We need the outer cage of a wall-mounted braking resistor. It lets out about 1.6 kW by natural draught and keeps a 12.5 mm probe from live wire. Depths are from the wall, heights from the unit's lowest point.

The chassis offers four posts, 7.1 in diameter, whose M4 threaded ends lie at ±105.5 from the centre line, at depth 21 and heights 48 and 536. The floor's upturned edges are 211 wide over all and reach depth 175; its underside is at height 37. The parts inside reach height 544 and depth 161. A wall duct 170 wide, from depth 0 to 35.5, must stay open at the top.

The cage may reach 170 °C. One fitter removes it from the front with a screwdriver, so it should hang by itself while the screws go in. Limits: 250 wide, 200 deep, top at 610. Yearly number: 2,000.

Front, sides and top come from one sheet of 1.5 mm galvanised DX51D. With 249 equal slots, turret punching suits it; the lips are folded first, then sides and top.

The slots are 10 x 30, so the 12.5 probe stays out. Columns stand 12.5 apart, which leaves webs of 2.5, and every second column is half a pitch lower. The top has 45 slots, because the hot air leaves there. A notch 173 wide keeps the wall duct open.

To hang by itself, the top has a lip folded down inside each side, with a fork 8 wide for the 7.1 post. The mouth widens to 13 to find the post, and a 2 mm drop keeps the cover from sliding off.

Inside it measures 212, so it slides over the floor with 0.5 a side. The M4 screws pass 5.5 holes, as the scatter of several bends adds up there.

The part in CadQuery (millimetres):

```python
"""Cover. Its front lies on y = 0, at depth 177 from the wall; its lower edge lies on z = 0, at height 37."""

import math

import cadquery as cq

THICK = 1.5
SLOT_L, SLOT_W, SLOT_PITCH, ROW_PITCH = 30, 10, 33, 12.5
WIDE_HOLE = 5.5  # for M4, where the scatter of several bends adds up
PLAY = 0.5  # on each side, where the cover slides on; its screws draw the sheet in
WIDTH = 215
DEPTH = 171
HEIGHT = 510
COLUMNS, COLUMN_SLOTS, SLOT_MARGIN = 13, 12, 21
TOP_ROWS, ROW_SLOTS, FIRST_ROW = 10, 5, 17
SIDE_COLUMNS, SIDE_COLUMN_Y = 2, 159.5
NOTCH_W, NOTCH_Y, EAR_CHAMFER = 173, 141, 5
SCREW_Y, SCREW_INSET = 156, 11
SEAM = 3.5  # the sides end under the top's bends, with a relief at each front corner
LIP_H, LIP_Y, LIP_CHAMFER = 21, 6, 12
LIP_FORK, FORK_DROP, FORK_MOUTH, FORK_RAMP = 8, 2, 13, 8
SIDES = (-1, 1)
FLOOR_X = WIDTH / 2 - THICK - PLAY
LIP_X = FLOOR_X - PLAY  # a fork stays wholly on its standoff when the cover is pushed aside
FORK_WAY = [(y, s * wide / 2 - FORK_DROP) for s in SIDES for y, wide in
            [(0, LIP_FORK), (DEPTH - SCREW_Y - FORK_RAMP, LIP_FORK), (DEPTH - SCREW_Y, FORK_MOUTH)][::-s]]


def column(n):
    """Heights of the slots in the cover's column n; every second column lies half a pitch lower."""
    return [HEIGHT - SLOT_MARGIN - SLOT_L / 2 - (i + n % 2 / 2) * SLOT_PITCH for i in range(COLUMN_SLOTS)]


def slot_rows(rows):
    """Middles of the slots in a level panel; every second row is one slot shorter."""
    return [((i - (ROW_SLOTS - 1 - n % 2) / 2) * SLOT_PITCH, FIRST_ROW + n * ROW_PITCH)
            for n in range(rows) for i in range(ROW_SLOTS - n % 2)]


def folded(t, plane, corner, end):
    """Section of a sheet with one square bend, from its outer corner to the ends of its two legs."""
    (x, y), (end_x, end_y) = corner, end
    tx, ty = math.copysign(t, end_x - x), math.copysign(t, end_y - y)
    return (
        plane.moveTo(x, end_y)
        .lineTo(x, y + 2 * ty)
        .tangentArcPoint((2 * tx, -2 * ty))
        .lineTo(end_x, y)
        .lineTo(end_x, y + ty)
        .lineTo(x + 2 * tx, y + ty)
        .tangentArcPoint((-tx, ty))
        .lineTo(x + tx, end_y)
        .close()
    )


top_x = LIP_X - 2 * THICK

# front and sides
cover = (
    folded(THICK, cq.Workplane("XY"), (WIDTH / 2, 0), (0, DEPTH))
    .extrude(HEIGHT - SEAM)
    .mirror("YZ", union=True)
)

# top
top = folded(THICK, cq.Workplane("YZ"), (0, HEIGHT), (DEPTH, HEIGHT - SEAM)).extrude(top_x, both=True)

# this fork rides up over the upper standoff and drops onto it
fork = (
    cq.Workplane("YZ", origin=(0, SCREW_Y, HEIGHT - SCREW_INSET))
    .polyline(FORK_WAY)
    .close()
    .extrude(WIDTH)
    .moveTo(0, -FORK_DROP / 2)
    .slot2D(FORK_DROP + LIP_FORK, LIP_FORK, 90)
    .extrude(WIDTH)
)

# tucked inside the side
lip = (
    folded(THICK, cq.Workplane("XZ", origin=(0, DEPTH, 0)), (LIP_X, HEIGHT), (top_x - THICK, HEIGHT - LIP_H))
    .extrude(DEPTH - LIP_Y)
    .faces("<Y")
    .edges("<Z")
    .chamfer(LIP_CHAMFER)
    .cut(fork)
)

top_slots = (
    cq.Workplane("XY", origin=(0, 0, HEIGHT))
    .pushPoints(slot_rows(TOP_ROWS))
    .rect(SLOT_L, SLOT_W)
    .extrude(-THICK)
)

# mouth of the wall duct, between two ears
notch = (
    cq.Workplane("XY", origin=(0, DEPTH, HEIGHT))
    .rect(NOTCH_W, 2 * (DEPTH - NOTCH_Y))
    .extrude(-THICK)
    .pushPoints([(s * NOTCH_W / 2, 0) for s in SIDES])
    .polygon(4, 2 * EAR_CHAMFER)
    .extrude(-THICK)
)

front_slots = (
    cq.Workplane("XZ")
    .pushPoints([((n - COLUMNS // 2) * ROW_PITCH, z) for n in range(COLUMNS) for z in column(n)])
    .rect(SLOT_W, SLOT_L)
    .extrude(-THICK)
)

side_holes = (
    cq.Workplane("YZ")
    .pushPoints([(SIDE_COLUMN_Y - n * ROW_PITCH, z) for n in range(SIDE_COLUMNS) for z in column(n)])
    .rect(SLOT_W, SLOT_L)
    .pushPoints([(SCREW_Y, SCREW_INSET), (SCREW_Y, HEIGHT - SCREW_INSET)])
    .circle(WIDE_HOLE / 2)
    .extrude(WIDTH, both=True)
)

result = (
    cover.union(top)
    .union(lip)
    .union(lip.mirror("YZ"))
    .cut(top_slots)
    .cut(notch)
    .cut(front_slots)
    .cut(side_holes)
)
```
